- Covers a magnetic switch on the outside of a model submarine's hull. Two are needed a year.
- The switch is a glass tube, 2 mm thick and 10 mm long, which lies on the hull parallel to its axis. Its wires enter the hull by two 1.2 mm holes, 7.5 mm ahead of and behind its middle.
- The hull is a steel cylinder of 85 mm outside diameter.
- A collar stands up 15.5 mm ahead of the switch's middle.
- Someone holds a small magnet against the cover to work the switch, so it must be non-magnetic and keep the magnet close.
- The glass must be safe from knocks and from water; resin may be poured round it.
- Sits in pool water, and hands slide along it.

The magnet wants a thin cover and the glass wants a stout one. Nylon is non-magnetic and tough, and printing gives the saddle-shaped underside without any tooling.

The cover is a rounded bar, 21 mm long, 5.5 mm wide and 3.4 mm high. Half its length is 10.5 mm, so it stays 5 mm clear of the collar. The pocket is 17.4 by 2.5 mm, which takes in both wire holes, 16.2 mm over their edges, and the glass with 0.25 mm on each side. It is 2.3 mm high, so 1.1 mm of nylon remains on top and the magnet comes within 1.4 mm of the glass.

The walls are 1.5 mm thick at the sides and 1.8 mm at the ends, and that foot is what the glue holds. The underside is cut to the hull's radius of 42.5 mm. The top edge is rounded by 2 mm, so a hand or a pool wall slides off. Epoxy fills the pocket round the switch.

The model, in build123d:

```python
"""Reed blister."""

from build123d import *

SHELL_D = 85
SHELL_R = SHELL_D / 2
BLISTER_L = 21
BLISTER_W = 5.5
BLISTER_H = 3.4
REED_D = 2
REED_PITCH = 15


def hull_under():
    """The shell as a fitting on top of it sees it."""
    return Solid.make_cylinder(SHELL_R, 60, Plane((-30, 0, -SHELL_R), z_dir=(1, 0, 0)))


with BuildPart() as blister:
    with BuildSketch(Plane.XY.offset(-0.5)):
        SlotOverall(BLISTER_L, BLISTER_W)
    extrude(amount=BLISTER_H + 0.5)
    fillet(blister.edges().group_by(Axis.Z)[-1], 2)
    with BuildSketch(Plane.XY.offset(-0.5)):
        SlotOverall(REED_PITCH + 2.4, REED_D + 0.5)
    extrude(amount=REED_D + 0.8, mode=Mode.SUBTRACT)
    add(hull_under(), mode=Mode.SUBTRACT)

result = blister.part
```
